The operator sets the dose on our piston filler by winding a switch along the air cylinder. Each millimetre is 3.4 ml, and we'd like less than 5 ml a turn.

Distances run from the front face of the cylinder's front plate. That plate lies from 0 to 20 and the rear one from 441 to 461, both with 8.1 mm holes for the screw. The switch's plastic slider is tapped to suit and travels between 60 and 401. Set collars with 8 mm bores and 10 mm long sit on both sides of the rear plate, one with a 0.5 mm spring washer that presses with 30 N. The handwheel's hub starts at 557, bore 8, 22 mm long, with an M5 set screw 7 mm in.

Loads are finger-light, but vibration mustn't shift the setting. Splashes are wiped off. 300 a year.

M8 coarse thread gives 1.25 mm a turn, or 4.3 ml, and suits the 8 mm bores all along. So the screw is one straight rod of 304 with no shoulders. The length to be threaded is ground to about 7.1 mm; rolling the thread brings it back to 8 and leaves it smooth for the plastic slider.

It is 576 mm long, from 2 to 578. The thread covers the first 411 mm, past the slider's last position at 401. From there on the rod is plain, so the collars and the rear plate bear on a smooth surface. Only the rear plate holds it lengthwise; in the front plate it is free to slide as things warm up.

A flat 1 mm deep and 10 long lies under the wheel's set screw, so the wheel can't slip round. Both ends are chamfered 0.8 to start the slider and the wheel. The spring washer's drag holds the setting, so the screw needs no lock.

The part in CadQuery (millimetres):

```python
"""Dose screw.

Its front end lies on z = 0, 2 mm behind the front face of the cylinder's front plate; the handwheel sits at the +z end.
The Y values are places along the machine, where that face lies at 1217.
"""

import cadquery as cq

WHEEL_SEAT = 21
WHEEL_FLAT = (19, 9)
CYLINDER_Y = 1237
DOSE_D = 8
DOSE_WHEEL_Y = 1774
DOSE_START = CYLINDER_Y - 18


def wheel_flat(d, length):
    """For a handwheel's set screw, 1 deep toward -x."""
    z0, z1 = [length - z for z in WHEEL_FLAT]
    return (
        cq.Workplane("XY", origin=(-d / 2, 0, z0))
        .rect(2, d)
        .extrude(z1 - z0)
    )


DOSE_L = DOSE_WHEEL_Y + WHEEL_SEAT - DOSE_START

screw = (
    cq.Workplane("XY")
    .circle(DOSE_D / 2)
    .extrude(DOSE_L)
    .edges("%CIRCLE")
    .chamfer(0.8)
    .cut(wheel_flat(DOSE_D, DOSE_L))
)

result = screw
```
